Front door of an outdoor cabinet, IP65. Heights run from the cabinet's underside, depths forward from its front face.
- Rim of the opening: 658 × 510 mm outside, centred 273 mm up, its face at depth 17.
- Seal: a foam loop on the door, 664 × 516 mm outside and 8 mm thick, to be squeezed to 5.5 mm.
- Left, 350 mm from the middle: hinge screws M5 at depth 14.5, heights 82, 120, 426 and 464. The axis is 8.5 mm further out at depth 2; the door swings 180°.
- Right, 350 mm from the middle: latch catches with M3 screws at depth 15, heights 94.5, 107.5, 438.5 and 451.5. Each latch pulls with about 300 N (an estimate).
- Above: a rain hood, its lower edge at 556.5.
- Depth limit: 60 mm.
- Two people lift the cabinet, so weight matters.
- 2,000 a year.

The latches pull at two points, but the foam must be squeezed all the way round. A flat thin sheet would bow between them, so the door is a tray, 20 mm deep, with a 9 mm return along every edge.

It is laser cut from 1.5 mm DC01, folded, welded at the corners and powder coated. At 2 mm it would gain 0.45 m² × 0.5 mm × 7.85 = 1.8 kg.

The inner face stands at depth 22.5, which leaves the foam its 5.5 mm. The tray's edge stops 4 mm short of the cabinet, so the foam takes the closing force. The returns clear the rim by 9 mm at top and bottom and 12 mm at the sides, and the foam loop drops in between them.

Hinge and catch holes are in the side walls, outside the foam, so they can't leak into the cabinet. Small corner reliefs, also outside the foam, let the punch pass the returns.

The part in CadQuery (millimetres):

```python
"""Door. The origin is the middle of its outer face, at height 273 and depth 24; x runs to the right, y down and z back toward the cabinet."""

import cadquery as cq

BODY_W = 700
SHEET = 1.5  # every inside bend radius is one thickness
BEND = 2 * SHEET
SEAM = 0.2  # between two flanges of one blank
DOOR_H, DOOR_D, DOOR_RETURN, DOOR_GAP = 546, 20, 9, 4
DOOR_MID, DOOR_FACE = DOOR_H / 2, -DOOR_GAP - DOOR_D
CLEAR = {3: 3.4, 4: 4.5, 5: 5.5, 6: 6.6, 8: 9}  # clearance holes
FITTING_HEIGHTS = [DOOR_MID - 172, DOOR_MID + 172]  # hinges and latches
HINGE_Y = -DOOR_GAP / 2
HINGE_SCREW_OFF, HINGE_SCREW_PITCH = 12.5, 38
HINGE_SCREW_HEIGHTS = [h + s * HINGE_SCREW_PITCH / 2 for h in FITTING_HEIGHTS for s in (-1, 1)]
LATCH_Y = 40
BAIL_BACK = 12
BAIL_L = 75
KEEPER_Y = LATCH_Y + BAIL_BACK - BAIL_L  # where the bail lies when shut
KEEPER_SCREWS = [(-8, -6.5), (-8, 6.5)]


def tray_wall(length, reach, deep, turned_in, overlaps):
    """One wall of a tray, along x at y = reach, with a mitred return."""
    half = length / 2 - BEND - SEAM
    flat = length / 2 if overlaps else length / 2 - SHEET - SEAM
    wall = (
        cq.Workplane("YZ")
        .moveTo(reach - turned_in, 0)
        .lineTo(reach - BEND, 0)
        .tangentArcPoint((BEND, BEND))
        .lineTo(reach, deep - BEND)
        .tangentArcPoint((-BEND, BEND))
        .lineTo(reach - turned_in, deep)
        .lineTo(reach - turned_in, deep - SHEET)
        .lineTo(reach - BEND, deep - SHEET)
        .tangentArcPoint((SHEET, -SHEET))
        .lineTo(reach - SHEET, BEND)
        .tangentArcPoint((-SHEET, -SHEET))
        .lineTo(reach - turned_in, SHEET)
        .close()
        .extrude(half, both=True)
    )
    # the flat runs on into the corners
    web = cq.Workplane("XY", origin=(0, reach - SHEET, BEND)).box(
        2 * flat, SHEET, deep - 2 * BEND, centered=(True, False, False)
    )
    mitre = (
        cq.Workplane("XY", origin=(0, 0, deep))
        .polyline([(half, reach - BEND), (half - turned_in + BEND, reach - turned_in), (half, reach - turned_in)])
        .close()
        .extrude(-SHEET)
    )
    return wall.union(web).cut(mitre).cut(mitre.mirror("YZ"))


def tray(wide, high, deep, returns):
    """A folded tray with welded corners, its outside on z = 0. returns: at +y, -x, -y and +x."""
    part = cq.Workplane("XY").box(
        wide - 2 * BEND - 2 * SEAM, high - 2 * BEND - 2 * SEAM, SHEET, centered=(True, True, False)
    )
    for k, turned_in in enumerate(returns):
        length, across = (high, wide) if k % 2 else (wide, high)
        wall = tray_wall(length, across / 2, deep, turned_in, overlaps=k % 2 == 0)
        part = part.union(wall.rotate((0, 0, 0), (0, 0, 1), 90 * k))
    return part


door = tray(BODY_W, DOOR_H, DOOR_D, [DOOR_RETURN] * 4)

# reliefs outside the gasket let the punch pass the side returns
reliefs = (
    cq.Workplane("XY")
    .rarray(BODY_W, DOOR_H, 2, 2)
    .rect(2 * (DOOR_RETURN + 1), 2 * (BEND + SEAM))
    .extrude(BEND)
)

# hinges
hinge_holes = (
    cq.Workplane("YZ")
    .pushPoints([(h - DOOR_MID, HINGE_Y - HINGE_SCREW_OFF - DOOR_FACE) for h in HINGE_SCREW_HEIGHTS])
    .circle(CLEAR[5] / 2)
    .extrude(-BODY_W)
)

# keepers
keeper_holes = (
    cq.Workplane("YZ")
    .pushPoints([(h - DOOR_MID + y, KEEPER_Y - x - DOOR_FACE) for h in FITTING_HEIGHTS for x, y in KEEPER_SCREWS])
    .circle(CLEAR[3] / 2)
    .extrude(BODY_W)
)

result = door.cut(reliefs).cut(hinge_holes).cut(keeper_holes)
```
